Design the long member of a robot's forearm. Two end flanges are fixed: their shoulders face each other 422.1 mm apart and are 85 mm across. From each shoulder a plug enters your part, 25 mm long and 79.92 mm across at its two centring lands, with 0.15 mm for epoxy between them. Each plug has two M3 threads, 8 mm from the shoulder, on opposite sides, for countersunk screws. Both pairs lie in one plane.

The elbow axis is 74.5 mm before the first shoulder. 10 kg hangs 688 mm from that axis; your part's own bending may lower it by 0.2 mm at most. Peak moment is 150 Nm. Power wires run inside, and band clamps for hoses go round the outside. The upper arm passes alongside, its surface 73.8 mm from your axis. Indoors, wiped down. 3,000 a year.

Stiffness decides. An 85 mm tube with a 3 mm wall has a second moment of area of 650,000 mm⁴; in aluminium the 10 kg then sinks by 0.16 mm. The 150 Nm peak causes only about 12 MPa at the thinner ends. The outside is flush with the flanges' shoulders and leaves 31 mm to the upper arm.

The section is constant, so 6063 is extruded and cut. An extruded bore isn't round enough to centre a plug, so both ends are bored to 80 mm for 26 mm, 1 mm deeper than the plugs. That leaves a 2.5 mm wall. The end faces are machined parallel, 422.1 mm apart, because they set the arm's length.

Two 3.2 mm holes at each end are countersunk 1.9 mm deep, so the heads don't stand out. The tube is anodised, except on the seats, where the epoxy needs bare metal.

The model, in CadQuery:

```python
"""Forearm tube."""

import math
import cadquery as cq

FOREARM = 572.3
LEAD_IN = 0.4

MEDIUM = dict(rim=3, groove=5)
SMALL = dict(port_x=54.2, rim=2.5, groove=4)
FORE_R = 42.5
TUBE_WALL = 3
PLUG_LEN = 25
SEAT_WALL = 2.5
TUBE_SCREW_Z, TUBE_SCREW_ANGLES, TUBE_HOLE, TUBE_SINK = 8, (90, 270), 3.2, (6.72, 0.15)  # two countersunk M3 clock each flange and back its bond; head and its depth
TUBE_ENDS = {  # module size, collar, cone
    "Forearm tube flange": (MEDIUM, 2, 3), "Wrist tube flange": (SMALL, 12, 3)}
TEE = dict(port_x=61.5)


def tube_stop(name):
    """From a tube flange's face to where its tube begins."""
    s, collar, cone = TUBE_ENDS[name]
    return s["rim"] + s["groove"] + collar + cone


FORE_LEN = FOREARM - TEE["port_x"] - SMALL["port_x"] - tube_stop("Forearm tube flange") - tube_stop("Wrist tube flange")

r = FORE_R
length = FORE_LEN
seat, bore, depth = r - SEAT_WALL, r - TUBE_WALL, PLUG_LEN + 1

tube = (
    cq.Workplane("XZ")
    .polyline([
        (seat, LEAD_IN), (seat + LEAD_IN, 0), (r, 0),
        (r, length), (seat + LEAD_IN, length), (seat, length - LEAD_IN),
        (seat, length - depth), (bore, length - depth), (bore, depth), (seat, depth),
    ])
    .close()
    .revolve(360, (0, 0, 0), (0, 1, 0))
)

for a in TUBE_SCREW_ANGLES:
    out = (r * math.cos(math.radians(a)), r * math.sin(math.radians(a)), 0)
    tube = (
        tube.copyWorkplane(cq.Workplane(cq.Plane(origin=out, xDir=(0, 0, 1), normal=out)))
        .pushPoints([(TUBE_SCREW_Z, 0), (length - TUBE_SCREW_Z, 0)])
        .cskHole(TUBE_HOLE, TUBE_SINK[0] + 2 * TUBE_SINK[1], 90, depth=TUBE_WALL + 1)
    )

result = tube
```
